The filter basket of a pool robot needs a removable top through which the owner sees the dirt. Datum is the middle of the basket's rim, where its 2.5 mm walls measure 186 x 118 mm outside, with corners of 12 mm radius. Below the rim the front wall leans in by 23 mm over 128 mm of height, the other three by 3 mm. Two spring tabs rise beside it, 14 mm behind the middle; their barbs reach in to 92.1 mm from the centre line, 15 mm above the rim. A carrying bar is screwed on 32 mm above the rim, with screws 4 mm ahead of the middle and 48 mm behind it. The bar is hollow and open below: its mouth, 14.8 x 63.8 mm, reaches 1.5 mm down over its supports, and it bears on them only with a boss 6.2 mm across round each screw.

Lifting a full, draining basket puts 35 N through this top. The basket's mesh stops 0.18 mm, so the joint should be no coarser, yet trapped air must escape upward or the robot floats. Make 30,000 a year for chlorinated water.

Seeing the dirt calls for clear PC, and a polished mould parted at the rim gives it. Four slides under the rim form the groove round the spigot.

The plate is 2 mm thick inside a rim 9 mm high. Two ribs across it carry the posts' load to the sides. A spigot reaches 5 mm into the basket with a gap of 0.4 mm a side. A gap of 0.1 mm would be finer than the mesh only while the cover sits central; pushed to one side, it would leave 0.2 mm at the other. Nor could the mouldings hold it: if the 181 mm of each varies by 0.3 mm either way, such a spigot is anything from 0.4 mm too tight to 0.8 mm loose. With 0.4 mm a side it always goes in, and a thin silicone lip closes the up to 1.4 mm that this can leave at one side. The lip stands on a silicone ring 0.4 mm thick, stretched into a groove 1 mm deep and 3 mm high round the spigot's foot. It is 0.5 mm thick and reaches 2.7 mm from the groove's floor, where the widest room is 1 + 1.4 = 2.4 mm. At the other side there may be no gap at all; there it folds up into the groove, and ring and lip take 0.4 + 0.5 = 0.9 mm of its depth.

At each side a lug 18 mm long ends 14.9 mm above the basket's rim, just under the tab's barb. The tabs snap over these lugs, and each carries half of the 35 N. Each barb holds 0.7 mm of its lug. The loosest mouldings take 0.3 mm of that, and the spigot's gap alone would let the cover slide up to 0.7 mm aside, so one barb could let go of a full basket. The cover therefore has a tongue 10 mm wide in the middle of its front edge and another at the rear, each standing between two ribs on the 3 mm flange outside the basket's rim with 0.1 mm of play a side. Each barb then keeps at least 0.7 - 0.3 - 0.1 = 0.3 mm. The basket's designer is asked for these four ribs: 2 mm thick, 3 mm high and 10.2 mm apart at their feet, with a bevel of 0.8 mm at the top that leads the tongue in. They run 2.4 mm inward from the flange's edge, which leaves 0.6 mm to the cover's rim.

Two hollow, tapered posts hold the carrying bar. Air collects in their heads, the highest places, and leaves through four 1.5 mm holes. These are coarser than the mesh. Few grains should rise that high, but a trial must show how much passes.

The part in CadQuery (millimetres):

```python
"""Basket cover. The middle of the basket's rim lies at x = 0, y = -72, z = 0; y runs to the rear and z up.
BASKET_Z, BASKET_TOP, LUG_TOP and POST_TOP are heights counted from 150 mm below the rim."""

import cadquery as cq

THIN = 2.5
DRAFT = 0.6
FAR = 400
SIDES = (1, -1)
UP = (0, 0, 1)
DOWN = (0, 0, -1)
RIGHT = (1, 0, 0)
SMALL_CLEAR = 3.2
POST_VENT_X, POST_VENT_D = 4.1, 1.5  # in the heads of the basket cover's posts
BASKET_Z, BASKET_TOP, BASKET_W, BASKET_R, BASKET_LEAN = 22, 150, 186, 12, 3
BASKET_FRONT = -131
BASKET_TOE = -108
BASKET_BACK = -13
CATCH_Y = -58
TAB_WIDE = 22
LUG_TOP = 165
COVER_POSTS, POST_TOP, POST_HEAD = [(-76, 29, 16), (-24, 22, 14)], 182, (14, 11)  # y and foot of the posts under the handle
COVER_T, COVER_RIM, SPIGOT, SPIGOT_PLAY = 2, 9, 5, 0.4  # the last is the gap round the spigot while the cover sits central
GROOVE_H, GROOVE_DEEP = 3, 1  # round the spigot's foot, for the ring of the silicone lip; slides form it
TONGUE_W = 10  # the basket's ribs stand 0.1 from each side of a tongue


def pads(points, z, w, h, length, draft=DRAFT):
    """Rectangular bosses or ribs, w by h at their start, that narrow upwards."""
    return cq.Workplane(origin=(0, 0, z)).pushPoints(points).rect(w, h).extrude(length, taper=draft)


def rounded(w, h, r):
    return cq.Sketch().rect(w, h).vertices().fillet(r)


def basket_body(depth, top=BASKET_TOP):
    """The tapered body of the basket, depth inside its outer faces."""
    low, high, rise = BASKET_Z + depth, top + 9, BASKET_TOP - BASKET_Z

    def at(z, foot, head):
        return foot + (head - foot) * (z - BASKET_Z) / rise

    front = (BASKET_TOE + depth, BASKET_FRONT + depth)
    back = (BASKET_BACK - BASKET_LEAN - depth, BASKET_BACK - depth)
    side = (BASKET_W / 2 - BASKET_LEAN - depth, BASKET_W / 2 - depth)
    across = (
        cq.Workplane("YZ")
        .polyline([(at(low, *front), low), (at(low, *back), low), (at(high, *back), high), (at(high, *front), high)])
        .close()
        .extrude(FAR, both=True)
    )
    along = (
        cq.Workplane("XZ")
        .polyline([(at(low, *side), low), (at(high, *side), high), (-at(high, *side), high), (-at(low, *side), low)])
        .close()
        .extrude(FAR, both=True)
    )
    return (
        across.intersect(along)
        .edges("not #Z")
        .fillet(BASKET_R - depth)
        .intersect(cq.Workplane().box(FAR, FAR, top, centered=(True, True, False)))
    )


def basket_rim(z, grow=0.0, way=UP):
    """The outline of the rim at height z, ready to extrude along way."""
    plane = cq.Plane((0, (BASKET_FRONT + BASKET_BACK) / 2, z), RIGHT, way)
    outline = rounded(BASKET_W + 2 * grow, BASKET_BACK - BASKET_FRONT + 2 * grow, BASKET_R + grow)
    return cq.Workplane(plane).placeSketch(outline)


def cover_post(y, w, t, depth=0.0):
    """A post under the carrying bar, or with depth the hollow inside it."""
    foot = rounded(w - 2 * depth, t - 2 * depth, 3 - depth)
    head = rounded(POST_HEAD[0] - 2 * depth, POST_HEAD[1] - 2 * depth, 3 - depth)
    height = POST_TOP - BASKET_TOP - depth
    return (
        cq.Workplane(origin=(0, y, 0))
        .placeSketch(foot, head.moved(cq.Location(cq.Vector(0, 0, height))))
        .loft(ruled=True)
    )


rib = COVER_RIM - COVER_T - 0.5
post_height = POST_TOP - BASKET_TOP

spigot = (
    basket_body(THIN + SPIGOT_PLAY, BASKET_TOP - GROOVE_H)
    .union(basket_body(THIN + SPIGOT_PLAY + GROOVE_DEEP))  # the floor of the groove
    .translate((0, 0, -BASKET_TOP))
    .intersect(cq.Workplane(origin=(0, 0, -SPIGOT)).box(FAR, FAR, 2 * SPIGOT, centered=(True, True, False)))
    .cut(basket_rim(-SPIGOT, -THIN - 3).extrude(SPIGOT, taper=1))
)

cover = (
    basket_rim(0)
    .extrude(COVER_RIM, taper=1)
    .cut(basket_rim(COVER_RIM, -2.2, DOWN).extrude(COVER_RIM - COVER_T, taper=1))
    .union(pads([(x, BASKET_FRONT + 4) for x in range(-70, 71, 20)], COVER_T, 1.4, 6, rib, draft=1))
    .union(pads([(side * (BASKET_W / 2 - 4), y) for side in SIDES for y in (-110, -90, CATCH_Y, -36)], COVER_T, 6, 1.4, rib, draft=1))
    .union(pads([(0, y) for y, _, _ in COVER_POSTS], COVER_T, BASKET_W - 3, 1.6, rib, draft=1))
    .union(pads([(side * (BASKET_W / 2 - 1.4), CATCH_Y) for side in SIDES], COVER_T, 2.7, TAB_WIDE - 4, LUG_TOP - BASKET_TOP - COVER_T - 0.1))
    .union(pads([(0, BASKET_FRONT - 0.5), (0, BASKET_BACK + 0.5)], 0, TONGUE_W, 4, COVER_T, draft=1))  # tongues that keep the lugs under their barbs
    .union(spigot)
)
for post in COVER_POSTS:
    cover = cover.union(cover_post(*post))
for post in COVER_POSTS:
    cover = cover.cut(cover_post(*post, COVER_T))

screw_holes = (
    cq.Workplane()
    .pushPoints([(0, y) for y, _, _ in COVER_POSTS])
    .circle(SMALL_CLEAR / 2)
    .extrude(post_height)
)
vents = (
    cq.Workplane(origin=(0, 0, post_height - COVER_T))
    .pushPoints([(side * POST_VENT_X, y) for side in SIDES for y, _, _ in COVER_POSTS])
    .circle(POST_VENT_D / 2)
    .extrude(COVER_T)
)

result = cover.cut(screw_holes).cut(vents)
```
